Cables and an air hose rise through the turning waist of a robot. A fixed tube must keep them clear of the gears and keep the grease in. Heights are from the flat underside of the base's ceiling, where the tube is mounted.

- The tube enters from below through a 55 mm bore, sealed by an O-ring in a 58 mm recess at that face.
- Four M4 threads lie on a 68 mm circle. Other fittings leave a free circle of 82 mm.
- A gear with a 57 mm bore turns round the tube.
- A 55 × 72 × 8 lip seal turns with the upper casting at up to 37 rpm. Its lip runs 157 to 159 mm up, and it is pushed on from the tube's top end.
- The cover above lies at 172 mm.
- Each mouth takes a plastic bush: 44 mm outside, 40 mm bore, 12 mm seat, 2 mm flange.
- Make 800 a year.

The seal's lip decides the material and finish. C45 can be induction-hardened to about 50 HRC where the lip runs and then plunge-ground, so the lip does not wear a groove.

The tube is turned from hollow bar, whose 40 mm bore stays as it is and matches the bushes. Outside it measures 54.96 mm, to slide into the 55 mm bore and clear the gear by 1 mm all round. It rises 168 mm, so the upper bush's flange ends 2 mm below the cover.

A lead of 20° narrows the top to 51 mm over 5.5 mm and opens the seal's lip without cutting it. The lip then runs below this lead on the full diameter.

The flange is 78 mm across and 5 mm thick. It covers the O-ring's recess, holds four M4 screws and stays inside the 82 mm circle. Each end is bored to 44 mm, 12 mm deep, for its bush.

CAD program (build123d, mm):

```python
"""Cable tube."""

import math
from functools import cache
from typing import NamedTuple
from build123d import *

class Holes(NamedTuple):
    """A pattern of holes in a face. kind: through, blind, ream, dowel (reamed blind), tap or tap through; head: (d,) countersunk, (d, depth) counterbored."""
    face: Plane
    at: list
    d: float
    depth: float
    kind: str = "through"
    head: tuple = ()
    fine: float = 0

    @property
    def pitch(self):
        return self.fine or COARSE[self.d]


class Seat(NamedTuple):
    """A stepped bore in a face: (diameter, depth, lead-in) for each step, from the mouth inward."""
    face: Plane
    steps: list


class Slot(NamedTuple):
    """A blind slot for a dowel. It points toward the pilot or dowel that centres the piece: its flanks clock, and its ends stay free."""
    face: Plane
    at: list
    wide: float
    depth: float
    toward: tuple


class Plug(NamedTuple):
    """An angled round plug: it stands out from its socket, and the cable leaves it a drop further on."""
    d: float
    out: float
    drop: float


class Servo(NamedTuple):
    """Catalogue sizes of a servo motor with brake and absolute encoder."""
    frame: float
    flange: float
    spigot: float
    spigot_high: float
    circle: float
    screw: int
    shaft: float
    shaft_long: float
    key: float
    end_screw: int
    stator_end: float
    brake_end: float
    long: float
    cap: float
    sockets: tuple  # power, then encoder: (plug, x, y, z)

    @property
    def collar(self):
        return self.spigot_high + 2


class Taper(NamedTuple):
    """Catalogue sizes of a tapered roller bearing, and the DIN 472 groove of the circlip behind its outer ring."""
    bore: float
    outside: float
    wide: float
    cup: float
    race: tuple  # the outer ring's raceway: small and large end
    groove: float


def polar(r, angle, about=(0, 0)):
    return (about[0] + r * math.cos(math.radians(angle)), about[1] + r * math.sin(math.radians(angle)))


def ring(count, circle, start=0):
    return [polar(circle / 2, start + 360 * k / count) for k in range(count)]


def grid(wide, high):
    return [(i * wide / 2, j * high / 2) for i, j in ((1, 1), (-1, 1), (-1, -1), (1, -1))]


def upper(z, x=0, y=0):
    return Plane((x, y, z), (1, 0, 0), (0, 0, 1))


def lower(z, x=0, y=0):
    return Plane((x, y, z), (1, 0, 0), (0, 0, -1))


def endwise(way, x, y=0, z=0):
    return Plane((x, y, z), (0, 1, 0), (way, 0, 0))


def slotted(face, at, toward=(0, 0), pin=None):
    d, long = pin or DOWEL
    return Slot(face, at, d + SLOT_PLAY, long / 2 + 0.5, toward)


COARSE = {3: 0.5, 4: 0.7, 5: 0.8, 6: 1, 8: 1.25, 10: 1.5, 12: 1.75, 14: 2}
CLEAR = {3: 3.4, 4: 4.5, 5: 5.5, 6: 6.6, 8: 9, 10: 11, 12: 13.5, 14: 15.5}  # ISO 273
SUNK = 2.24  # ISO 10642: head over thread
CENTRE = [(0, 0)]
LEAD = 0.5  # lead-in on seats and shaft ends
PLAY = 0.04  # comes off a pilot or spigot
DRILL_POINT = 0.3  # of the diameter
REAMING, PAST_REAMER = 0.2, 0.6  # the drill is so much smaller than the reamer, and goes so much deeper
DOWEL = (6, 12)
SLOT_PLAY, SLOT_TRAVEL = 0.02, 1  # a clocking dowel's room across and along its slot
FLANGE_DROP = 79.58
POWER_PLUG = Plug(30, 70, 56)
ENCODER_PLUG = Plug(25, 55, 53)
MAIN_MOTOR = Servo(frame=130, flange=14, spigot=110, spigot_high=5, circle=145, screw=8, shaft=22, shaft_long=57, key=6, end_screw=6,
                   stator_end=108, brake_end=145, long=180, cap=86, sockets=((POWER_PLUG, 73, 0, -76), (ENCODER_PLUG, 49, 0, -163)))
WAVE_OUT = 58
WAVE_LONG = 33
WAVE_OUT_AT = ring(8, 44, 22.5)
ROD_BEARING, ROD_ROWS = (15, 19.2, 28, 7), 3  # 6902: bore, inner ring, outside, width; C0 6.7 kN for the three of an eye
WRIST_BEARING, ROCKER_BEARING = Taper(20, 42, 15, 12, (33, 39), 44.5), Taper(25, 47, 15, 11.5, (37.5, 44), 49.5)  # 32004 X and 32005 X: C0 27 and 32 kN
CIRCLIP_T = 1.75
SHIELD_T = 0.3
TUBE_SEAL = (55, 72, 8)
BASE_CEILING = 158
TUBE_D, TUBE_BORE, TUBE_FLANGE, TUBE_FLANGE_T, TUBE_TOP, TUBE_AT = TUBE_SEAL[0], 40, 78, 5, 326, ring(4, 68, 45)
TUBE_LEAD = (51, 5.5)
TUBE_BUSH = (44, 12, 52, 2)  # plastic bush in each mouth: seat and its depth, flange and its thickness
MODULE = 2
PINION_TEETH = 31
MOTOR_FACE = 348
PINION_Z = (280, 300)
PINION_HUB = 38
END_WASHER = (32, 5)
ANCHOR_W = 120
ANCHOR_PILOT, ANCHOR_PILOT_DEEP = 20, 3
ELBOW_FLOOR_W = 107
STOP_PIN_SEAT = (32, 46)
STOP_PIN_NECK = 22
STOP_PIN_LONG = 46
STOP_PIN_LAND, STOP_STRETCH = 18, 0.5  # the sleeve is stretched over the land
STOP_SLEEVE = (STOP_PIN_LAND - STOP_STRETCH, 40, 22)
STUB_PILOT = 20
STUB_FLANGE = 68
STUB_FLANGE_T = 8
STUB_AT = grid(48, 22)
WRIST_CUPS_APART = 19
EAR_W = 62
WRIST_FACE = -33
TRUNNION_D, TRUNNION_CAP, TRUNNION_CAP_T, TRUNNION_AT = 25, 57, 4, ring(4, 45)
SHIM_T = 0.5  # under each trunnion's cap; picked in steps of 0.02 so that the two bearings run without play
TOOL_D, TOOL_RECESS, TOOL_CIRCLE, TOOL_PILOT = 74, (31.5, 6), 50, 1.5  # ISO 9409-1-50-4-M6
TOOL_T = FLANGE_DROP + WRIST_FACE - WAVE_LONG
TOOL_HOLES = [Holes(upper(TOOL_T), WAVE_OUT_AT, CLEAR[5], TOOL_T, head=(9.5, 6)),
              Holes(upper(TOOL_T), ring(4, TOOL_CIRCLE, 45), 6, TOOL_T, "tap through"),
              Holes(upper(TOOL_T), ring(1, TOOL_CIRCLE), 6, TOOL_T, "ream")]
TOOL_DOWEL, TOOL_ZERO = slotted(lower(0), [(-23, 0)]), Holes(endwise(1, TOOL_D / 2, 0, 6), CENTRE, DOWEL[0], 4.5, "dowel")
ROD_W, ROD_EYE, PIVOT_D = 93, 26, 46
PIVOT_AT, CAP_T, CAP_DOME, PIN_CAP_T = ring(4, 37, 45), 3, 15, 4
ROD_LIP, ROD_MOUTH, PIVOT_GAP, BOSS_LONG, PIN_D, PIN_THREAD = 2, 24, 2, 40, 20, (10, 15)
ROD_STACK, PIN_WASHER = ROD_ROWS * ROD_BEARING[3], (10.5, 19, 3)
ROCKER_BOSS_W = (ROD_W + ROD_EYE / 2 + PIVOT_GAP, ROD_W + ROD_EYE / 2 + PIVOT_GAP + BOSS_LONG)
ROCKER_HUB = 68
HUB_CAP_T = 4
HUB_CAP_AT = ring(4, 57, 45)
HUB_GROOVE, LOCKNUT = upper(140), (20, 32, 7.7)
ROCKER_STACK = SHIELD_T + 2 * ROCKER_BEARING.wide + CIRCLIP_T


def outline(corners):
    """A face through corners (x, y); a third number rounds that corner."""
    points = [c[:2] for c in corners]
    turning = sum(a[0] * b[1] - a[1] * b[0] for a, b in zip(points, points[1:] + points[:1]))
    with BuildSketch() as sketch:
        Polygon(*(points if turning > 0 else points[::-1]), align=None)
        for x, y, radius in (c for c in corners if len(c) > 2):
            fillet(sketch.vertices().sort_by_distance((x, y, 0))[0], radius)
    return sketch.sketch


def turned(profile):
    """A body of revolution about Z through corners (r, z)."""
    with BuildPart() as part:
        revolve(Plane.XZ * outline(profile), Axis.Z)
    return part.part


def stepped(start, outside, inside=(), edge=LEAD):
    """The (r, z) profile of a turned piece from its steps (diameter, z where it ends), with its outer corners chamfered."""
    def chain(steps):
        return [p for (d, z), before in zip(steps, [start] + [s[1] for s in steps]) for p in (complex(d / 2, before), complex(d / 2, z))]
    corners, profile = chain(outside) + chain(inside or [(0, outside[-1][1])])[::-1], []
    for a, b, c in zip(corners[-1:] + corners, corners, corners[1:] + corners[:1]):
        size = min(edge, 0.4 * abs(b - a), 0.4 * abs(c - b))
        convex = size and b.real and ((c - b) / (b - a)).imag > 0
        profile += [b + size * (p - b) / abs(p - b) for p in (a, c)] if convex else [b]
    return [(round(p.real, 4), round(p.imag, 4)) for p in profile]


def sleeve(bore, outside, long, edge=0.3):
    return stepped(0, [(outside, long)], [(bore, long)], edge)


def hole_profile(holes):
    r, deep = holes.d / 2, holes.depth
    if len(holes.head) == 2:
        mouth = [(holes.head[0] / 2, 0), (holes.head[0] / 2, -holes.head[1]), (r, -holes.head[1])]
    else:
        mouth = [(holes.head[0] / 2, 0), (r, r - holes.head[0] / 2)] if holes.head else [(r, 0)]
    if holes.kind in ("tap", "dowel"):
        core, floor = (r - holes.pitch / 2, deep + 2 * holes.pitch) if holes.kind == "tap" else (r - REAMING / 2, deep + PAST_REAMER)
        return [(0, 0), *mouth, (r, -deep), (core, -deep), (core, -floor), (0, -floor - 2 * core * DRILL_POINT)]
    return [(0, 0), *mouth, (r, -deep), (0, -deep - holes.d * DRILL_POINT * (holes.kind == "blind"))]


def seat_profile(seat):
    profile, top = [(0, 0)], 0
    for d, deep, lead in seat.steps:
        profile += [(d / 2 + lead, -top)] * bool(lead) + [(d / 2, -top - lead), (d / 2, -deep)]
        top = deep
    return profile + [(0, -top)]


def slot_outline(slot):
    (x, y), = slot.at
    with BuildSketch() as sketch:
        with Locations((x, y)):
            SlotCenterToCenter(SLOT_TRAVEL, slot.wide, rotation=math.degrees(math.atan2(y - slot.toward[1], x - slot.toward[0])))
    return sketch.sketch


def spots(holes, lift=0):
    """The place of each hole's mouth, or of a screw head that stands so far above it."""
    return [holes.face.location * Pos(x, y, lift) for x, y in holes.at]


def listed(features):
    return [f for item in features for f in (item if isinstance(item, list) else [item])]


def machine(*features):
    """Cuts seats, slots and patterns of holes into the part that is being built."""
    cutters = []
    for feature in listed(features):
        if isinstance(feature, Seat):
            cutters.append(feature.face * turned(seat_profile(feature)))
        elif isinstance(feature, Slot):
            cutters.append(extrude(feature.face * slot_outline(feature), -feature.depth, mode=Mode.PRIVATE))
        else:
            hole = turned(hole_profile(feature))
            cutters += [spot * hole for spot in spots(feature)]
    add(cutters, mode=Mode.SUBTRACT)


def pin_profile(shoulder, head):
    """A rod pin from its threaded tip: thread, relief and journal up to the shoulder, then the steps of its head."""
    size, long = PIN_THREAD
    end = shoulder - ROD_STACK + 0.5
    return stepped(end - long, [(size, end - 3), (size - 2.2, end), (ROD_BEARING[0] - JOURNAL_PLAY, shoulder), (19, shoulder + ROD_LIP + PIVOT_GAP), *head])


def tube_profile():
    """The cable tube: flange, seal land with its lead, and a seat for a bush at each end."""
    top, (seat, deep, *_), (end, lead), land = TUBE_TOP - BASE_CEILING, TUBE_BUSH, TUBE_LEAD, (TUBE_D - PLAY) / 2
    profile = stepped(-TUBE_FLANGE_T, [(TUBE_FLANGE, 0), (2 * land, top)], [(seat, deep - TUBE_FLANGE_T), (TUBE_BORE, top - deep), (seat, top)])
    corner = profile.index((land, top - LEAD))
    return profile[:corner] + [(land, top - lead), (end / 2, top)] + profile[corner + 2:]


def stop_pin_profile():
    """Seat, neck with a bevel at its root, and the land for the sleeve; z = 0 is the arm's face."""
    (seat, deep), neck = STOP_PIN_SEAT, STOP_PIN_NECK / 2
    profile = stepped(-deep, [(seat - PLAY, 0), (2 * neck, STOP_PIN_LONG - STOP_SLEEVE[2]), (STOP_PIN_LAND, STOP_PIN_LONG)])
    root = profile.index((neck, 0))
    return profile[:root] + [(neck + 1.5, 0), (neck, 3)] + profile[root + 1:]


JOURNAL_PLAY = 0.01
ANCHOR_PIN_T = ANCHOR_W - ROCKER_BOSS_W[0]
STUB_SHOULDER = HUB_GROOVE.origin.Z - ROCKER_BEARING.wide - SHIELD_T - ELBOW_FLOOR_W
STUB_END = STUB_SHOULDER + ROCKER_STACK
TRUNNION_SHOULDER = WRIST_CUPS_APART / 2 + WRIST_BEARING.wide + SHIELD_T - EAR_W - SHIM_T
PINION_LONG, PINION_FACE = MOTOR_FACE - MAIN_MOTOR.collar - PINION_Z[0], PINION_Z[1] - PINION_Z[0]
PROFILES = {
    "pivot pin": pin_profile(-BOSS_LONG - PIVOT_GAP - ROD_LIP, [(PIN_D - PLAY / 2, 0), (PIVOT_D, PIN_CAP_T)]),
    "anchor pin": pin_profile(-ANCHOR_PIN_T - PIVOT_GAP - ROD_LIP, [(PIVOT_D, 0), (ANCHOR_PILOT - PLAY / 2, ANCHOR_PILOT_DEEP - 0.5)]),
    "stub shaft": stepped(-5, [(STUB_PILOT - PLAY / 2, 0), (STUB_FLANGE, STUB_FLANGE_T), (31, STUB_SHOULDER), (ROCKER_BEARING.bore - JOURNAL_PLAY, STUB_END - 1),
                               (LOCKNUT[0] - 1.6, STUB_END + 1), (LOCKNUT[0], STUB_END + 9.5)]),
    "trunnion": stepped(TRUNNION_SHOULDER - WRIST_BEARING.wide, [(WRIST_BEARING.bore - JOURNAL_PLAY, TRUNNION_SHOULDER), (TRUNNION_D - PLAY / 2, 0), (TRUNNION_CAP, TRUNNION_CAP_T)]),
    "rod cap": stepped(ROD_LIP + ROD_STACK - ROD_EYE, [(ROD_BEARING[2] - 0.1, 0), (PIVOT_D, CAP_T), (28, CAP_DOME)], [(ROD_MOUTH, CAP_DOME - 2), (0, CAP_DOME)]),
    "hub cap": stepped(-8, [(ROCKER_BEARING.outside - 0.1, 0), (ROCKER_HUB, HUB_CAP_T)], [(LOCKNUT[1] + 9, 1.5), (0, HUB_CAP_T)]),
    "stop pin": stop_pin_profile(),
    "stop sleeve": sleeve(*STOP_SLEEVE),
    "cable tube": tube_profile(),
    "tool flange": stepped(-TOOL_PILOT, [(TOOL_D, TOOL_T)], [(WAVE_OUT, 0), (20, TOOL_T - TOOL_RECESS[1]), (TOOL_RECESS[0], TOOL_T)]),
    "pin washer": sleeve(*PIN_WASHER),
    "end washer": sleeve(CLEAR[6], *END_WASHER),
    "pinion": stepped(0, [(PINION_HUB, PINION_LONG - PINION_FACE), (MODULE * (PINION_TEETH + 2), PINION_LONG)], [(MAIN_MOTOR.shaft, PINION_LONG)]),
}


def sunk(face, at, size, thick):
    return Holes(face, at, CLEAR[size], thick, head=(SUNK * size,))


DRILLED = {
    "pivot pin": [sunk(upper(PIN_CAP_T), PIVOT_AT, 3, PIN_CAP_T)],
    "anchor pin": [Holes(upper(0), ring(4, 36), 4, ANCHOR_PIN_T, "tap through")],
    "stub shaft": [Holes(upper(STUB_FLANGE_T), STUB_AT, CLEAR[6], STUB_FLANGE_T)],
    "trunnion": [sunk(upper(TRUNNION_CAP_T), TRUNNION_AT, 4, TRUNNION_CAP_T), Holes(upper(TRUNNION_CAP_T), CENTRE, 6, 18, "tap", (11, 6.5))],  # with a puller thread
    "stop pin": [Holes(upper(STOP_PIN_LONG), CENTRE, 6, 12, "tap")],
    "rod cap": [sunk(upper(CAP_T), PIVOT_AT, 3, CAP_T)],
    "hub cap": [sunk(upper(HUB_CAP_T), HUB_CAP_AT, 4, HUB_CAP_T)],
    "cable tube": [Holes(lower(-TUBE_FLANGE_T), TUBE_AT, CLEAR[4], TUBE_FLANGE_T)],
    "tool flange": [*TOOL_HOLES, TOOL_DOWEL, TOOL_ZERO],
    "end washer": [sunk(upper(END_WASHER[1]), CENTRE, 6, END_WASHER[1])],
}


@cache
def lathe_piece(name):
    with BuildPart() as piece:
        revolve(Plane.XZ * outline(PROFILES[name]), Axis.Z)
        if name in DRILLED:
            machine(DRILLED[name])
    return piece.part


result = lathe_piece('cable tube')
```
